The arm of a toy robot ends in a smooth coloured hand, and at two per toy we need 100,000 a year. With the wrist's flat outer face as datum, the arm is 17.2 mm across and narrows toward the hand by about 12 degrees a side, its end wall is 1.8 mm thick with a 12 mm hole, and inside are about 14 mm of width and 6 mm of depth; the arm's halves close round the part along the hole's centre line. It is chewed, pulled with up to 70 N and dropped from 1 m, and its colour must stay on.

Chewing rules out paint, so the hand is blue ABS, coloured through. It carries on the arm's taper to a blunt round tip 15.3 mm out, with no edge or finger to break.

A neck of 11.8 mm passes the wrist, and a 13.6 mm flange, 1.2 mm thick, sits 0.8 mm behind the hole's edge all round. The groove is 2.05 mm wide for the 1.8 mm wall. At a straight pull of 70 N the neck's 41 mm² see 1.7 MPa; the same pull sideways at the tip bends it to about 11 MPa, which ABS bears.

The core draws straight out through the neck, so the bore can be no wider than 9.4 mm there. That leaves 1.2 mm of neck wall and 2 mm at the tip, but nearly 4 mm beside the wrist, where a sink mark is the risk to watch at first moulding. Two slides form the groove.

The model, in CadQuery:

```python
"""Hand. Built along z from its tip."""

import cadquery as cq

WALL = 2
RIB = 1.2
ARM_ROWS = [(0, 0), (1, 2.9), (4.7, 5.5), (15.3, 8.6), (28, 10.3), (40.5, 8.8), (48, 5.3), (51, 0)]
WRIST = 15.3
ARM_WALL = 1.8
HAND_BORE, HAND_NECK, HAND_FLANGE = 4.7, 5.9, 6.8  # radii

HAND_RIM, HAND_GROOVE = WRIST - 0.05, ARM_WALL + 0.25

end = HAND_RIM + HAND_GROOVE + RIB

arm = (
    cq.Workplane("XZ")
    .spline([(r, u) for u, r in ARM_ROWS], tangents=[(1, 0), (-1, 0)], scale=False)
    .close()
    .revolve(360, (0, 0, 0), (0, 1, 0))
)
above_rim = cq.Workplane("XY", origin=(0, 0, HAND_RIM)).box(30, 30, 40, centered=(True, True, False))

neck = (
    cq.Workplane("XZ")
    .polyline([(0, HAND_RIM), (HAND_NECK, HAND_RIM), (HAND_NECK, end - RIB), (HAND_FLANGE, end - RIB), (HAND_FLANGE - 0.1, end), (0, end)])
    .close()
    .revolve(360, (0, 0, 0), (0, 1, 0))
)
bore = (
    cq.Workplane("XZ")
    .polyline([(0, WALL), (1.7, WALL + 0.4), (3.6, 5.2), (HAND_BORE - 0.2, 8), (HAND_BORE, end), (0, end)])
    .close()
    .revolve(360, (0, 0, 0), (0, 1, 0))
)

result = arm.cut(above_rim).union(neck).cut(bore)
```
